On top of a toy's head sits a soft loop that babies pull and chew. It needs a hard core that ties it to the head, and the loop's rubber will be moulded over that core.

Heights are from the underside of the loop's collar. The head's crown is a flat wall from −0.1 to −2.1, split into a front and a rear half that close on the core from both sides. Together they leave a slot 17.2 by 3.2. The collar above is a dome, 25.4 across at its foot and 9.5 high; the core must stay hidden in it. Below the wall turns a drum, its top at −4.2. The pull is 90 N upward, and the rubber may not be counted on to stick. 150,000 pieces a year.

If the bond cannot be trusted, the rubber has to be locked by shape. A blade, 17 by 3, passes through the slot and stands 6.8 high in the dome. Two eyes in it, 5 by 2.6, fill with rubber. Their two plugs are held at both faces, so 90 N shears 4 × 11.5 mm², or 2 MPa. Across the eyes 7 × 3 mm of blade remains, at 4.3 MPa.

Under the wall a flange, 23 by 17 and 1.4 thick, spreads the pull over the crown and clears the drum by 0.5. Above it a plate, 21 by 16, lies flush with the collar's underside and keeps the core from sinking in.

ABS is stiff enough and takes the heat of overmoulding for a short time. The piece is injection moulded and parted in the middle of the blade, so the eyes come out without slides. The blade's upper corners are rounded by 2, to spare the rubber.

The model, in build123d:

```python
"""Loop anchor. The hard core of the loop: a plate over the crown and a flange under it, on a blade with two eyes. The collar's underside is z = 0."""

import math
from build123d import *

WALL = 2.0
DRAFT = 0.8
ANCHOR_BLADE, ANCHOR_PLATE, ANCHOR_FLANGE = (17, 3, 6.8), (21, 16, 1.5), (23, 17, 1.4)  # the loop's hard core: x, y and z of each part
ANCHOR_EYE, ANCHOR_EYE_AT = (5, 2.6), (3.6, 3.2)  # the soft collar runs through two of these


def block(x, y, z, along="z", draft=0.0):
    """A box between two values on each axis. On the axis `along` it widens by its draft from the first value to the second."""
    spans = {"x": x, "y": y, "z": z}
    start, end = spans.pop(along)
    (u0, u1), (v0, v1) = (sorted(span) for span in spans.values())
    grow = abs(end - start) * math.tan(math.radians(draft))
    ends = [[(u, v) for u, v in ((u0 - g, v0 - g), (u1 + g, v0 - g), (u1 + g, v1 + g), (u0 - g, v1 + g))] for g in (0, grow)]
    k = "xyz".index(along)
    return Solid.make_loft([Wire.make_polygon([(*p[:k], at, *p[k:]) for p in corners]) for corners, at in zip(ends, (start, end))], ruled=True)


def about(middle, width):
    return middle - width / 2, middle + width / 2


def slot_body(length, width, z):
    with BuildPart() as body:
        with BuildSketch(Plane.XY.offset(z[0])):
            SlotOverall(length, width)
        extrude(amount=z[1] - z[0])
    return body.part


wide, thick, high = ANCHOR_BLADE
under = -WALL - 0.25
with BuildPart() as anchor:
    add(block(about(0, wide), about(0, thick), (under - 0.5, high)))
    fillet(anchor.edges().filter_by(Axis.Y).group_by(Axis.Z)[-1], 2)
    for (length, width, t), z in ((ANCHOR_PLATE, 0), (ANCHOR_FLANGE, under - ANCHOR_FLANGE[2])):
        add([slot_body(length, width, (z - 1, z + t + 1)) & block(about(0, length + 2), (0, s * width), (z, z + t), "y", -DRAFT) for s in (1, -1)])
    with BuildSketch(Plane.XZ):
        with Locations(*[(s * ANCHOR_EYE_AT[0], ANCHOR_EYE_AT[1]) for s in (1, -1)]):
            SlotOverall(*ANCHOR_EYE)
    extrude(amount=thick, both=True, mode=Mode.SUBTRACT)

result = anchor.part
```
